A small diaphragm pump has to be fixed inside a sealed gripper body, and its 11 W of heat led into the floor below. Datum: the pump's centre on that floor.

The pump's foot is 32 x 38 mm with M3 threads from below at (±12, ±10), 7 mm deep. Its heads overhang to y ±37, 3 mm above the foot's face. The floor has M3 threads at (±12, ±41) and pockets 7 mm wide and 3.5 mm deep at (±12, ±10). A vent opens in the floor at (0, 28) and must stay free. No screw may pierce the floor, which is sealed.

The pump should come out as a unit from above, with ordinary M3 x 8 screws. There is room for x ±19 and y ±48, except in the two corners at +x, where the housing's screw columns, 4.3 mm in radius, come down to the floor at (19.5, ±50). We build 600 grippers a year.

Screws through the floor would leak, so the pump is screwed to a plate on the bench and the plate is screwed down from above. A flat blank is enough. It is laser-cut from 2.66 mm of 5052 and left bare, to lie in thermal paste on both faces.

Heat crosses it easily: 11 W × 2.66 mm through the 32 x 38 mm foot costs about 0.2 K in the metal. An M3 x 8 screw keeps 5.3 mm of thread in the pump, short of the 7 mm limit.

The plate is 33 x 91 mm, and its rounded corners clear the housing's columns by 2.9 mm. Its outer screws at y ±41 have heads 5.5 mm wide, which clear the pump's heads by about 1.2 mm, so a key goes straight down. An 8 mm window lies over the vent. A second one at y -28 makes the plate symmetrical, and it cannot be fitted wrongly.

The part in CadQuery (millimetres):

```python
"""Pump bracket. A flat foot that fits either way up and either way round, with a window over the base's vent."""

import cadquery as cq

M3_CLEAR = 3.4
PUMP_SCREW_X = 12
PUMP_SCREW_Y = 10
BRACKET_T, BRACKET_SCREW_Y, BRACKET_EDGE, VENT_Y, VENT_WINDOW_D = 2.66, 41, 4.5, 28, 8


def corners(x, y, about=0):
    return [(about + x, y), (about - x, y), (about - x, -y), (about + x, -y)]


bracket = (
    cq.Workplane("XY")
    .rect(2 * (PUMP_SCREW_X + BRACKET_EDGE), 2 * (BRACKET_SCREW_Y + BRACKET_EDGE))
    .extrude(BRACKET_T)
    .edges("|Z")
    .fillet(BRACKET_EDGE)
    .faces(">Z")
    .workplane(origin=(0, 0, BRACKET_T))
    .pushPoints(corners(PUMP_SCREW_X, BRACKET_SCREW_Y) + corners(PUMP_SCREW_X, PUMP_SCREW_Y))
    .hole(M3_CLEAR)
    .faces(">Z")
    .workplane(origin=(0, 0, BRACKET_T))
    .pushPoints([(0, VENT_Y), (0, -VENT_Y)])
    .hole(VENT_WINDOW_D)
)

result = bracket
```
